A robot's hollow arm is open at both ends, and cables lie inside. A cap for each end is needed to keep out fingers, dust and dropped screws.

- Arm's end: flat face 60 high, 95 wide at top and bottom and 100 at half height, with 7 mm corner radii.
- Threads there, from the middle of the face: M4, 10.5 deep, at (±38, 20) and (±36, −20).
- The cap should follow the arm's outline without a step.
- People work beside the moving arm: no sharp edges, and no screw heads standing out.
- No load but knocks by hand.
- Quantity: 3,000 a year. Dry factory hall.

With 3,000 a year and no load to speak of, a small ABS moulding is the cheap answer. The cap takes the arm's outline at its rim and stands 9 mm deep. It parts at that rim, with 1° of draft, so no parting line crosses the visible face.

The wall is 2.5 mm. The outer edge is rounded 4.5 mm and the inner one 2 mm, which keeps the wall nearly even round the bend and blunts the edge for people nearby.

The four screws sit in wells on seats 3 mm thick. An M4 head is 4 mm high, so it ends 2 mm below the face. An M4 × 12 screw then reaches 9 mm into the arm's 10.5 mm threads. Posts round the wells carry the clamping force straight to the arm's face, so the thin front isn't bent. The upper and lower screws are spaced differently, so the cap goes on one way up.

The model, in build123d:

```python
"""End cap."""

import math
from functools import cache
from build123d import *

CLEAR = {3: 3.4, 4: 4.5, 5: 5.5, 6: 6.6, 8: 9}
HEAD = {3: 5.5, 4: 7, 5: 8.5, 6: 10, 8: 13}
ARM_H = 60
ARM_W = 100
ARM_R = 7
ARM_RIDGE = 2.5
CAP_T = 9
CAP_WALL = 2.5
CAP_EDGE = 4.5
CAP_SEAT = 3
CAP_SCREWS = [(-38, 20), (38, 20), (-36, -20), (36, -20)]


def tan(degrees):
    return math.tan(math.radians(degrees))


def posts(spots, r, low, high, draft):
    """Drafted round bosses of radius r at the height high, which grow toward low."""
    wide = r + abs(high - low) * tan(draft)
    planes = [Plane((x, y, low), z_dir=(0, 0, high - low)) for x, y in spots]
    return [Solid.make_cone(wide, r, abs(high - low), p) if draft else Solid.make_cylinder(r, abs(high - low), p) for p in planes]


def arm_outline(inset=0.0, plane=Plane.XY):
    w, h = ARM_W / 2 - inset, ARM_H / 2 - inset
    with BuildSketch(plane) as outline:
        Polygon((w - ARM_RIDGE, -h), (w, 0), (w - ARM_RIDGE, h), (ARM_RIDGE - w, h), (-w, 0), (ARM_RIDGE - w, -h), align=None)
        fillet([v for v in outline.vertices() if abs(v.Y) > 1], ARM_R - inset * 0.8)
    return outline.sketch.face()


def screw_wells(spots, d, seat, top):
    """Drafted counterbores down to the height seat, and the holes beneath them."""
    return posts(spots, HEAD[d] / 2 + 0.4, top + 1, seat, 1) + posts(spots, CLEAR[d] / 2, seat + 1, -1, 0)


@cache
def end_cap_outside():
    with BuildPart() as skin:
        extrude(arm_outline(), amount=CAP_T, taper=1)
        fillet(edges().group_by(Axis.Z)[-1], CAP_EDGE)
        add(screw_wells(CAP_SCREWS, 4, CAP_SEAT, CAP_T), mode=Mode.SUBTRACT)
    return skin.part


@cache
def end_cap_room():
    with BuildPart() as room:
        extrude(arm_outline(CAP_WALL), amount=CAP_T - CAP_WALL, taper=1)
        fillet(edges().group_by(Axis.Z)[-1], CAP_EDGE - CAP_WALL)
        add(posts(CAP_SCREWS, 5.6, CAP_T, -1, 1), mode=Mode.SUBTRACT)
    return room.part


with BuildPart() as cap:
    add(end_cap_outside())
    add(end_cap_room(), mode=Mode.SUBTRACT)

result = cap.part
```
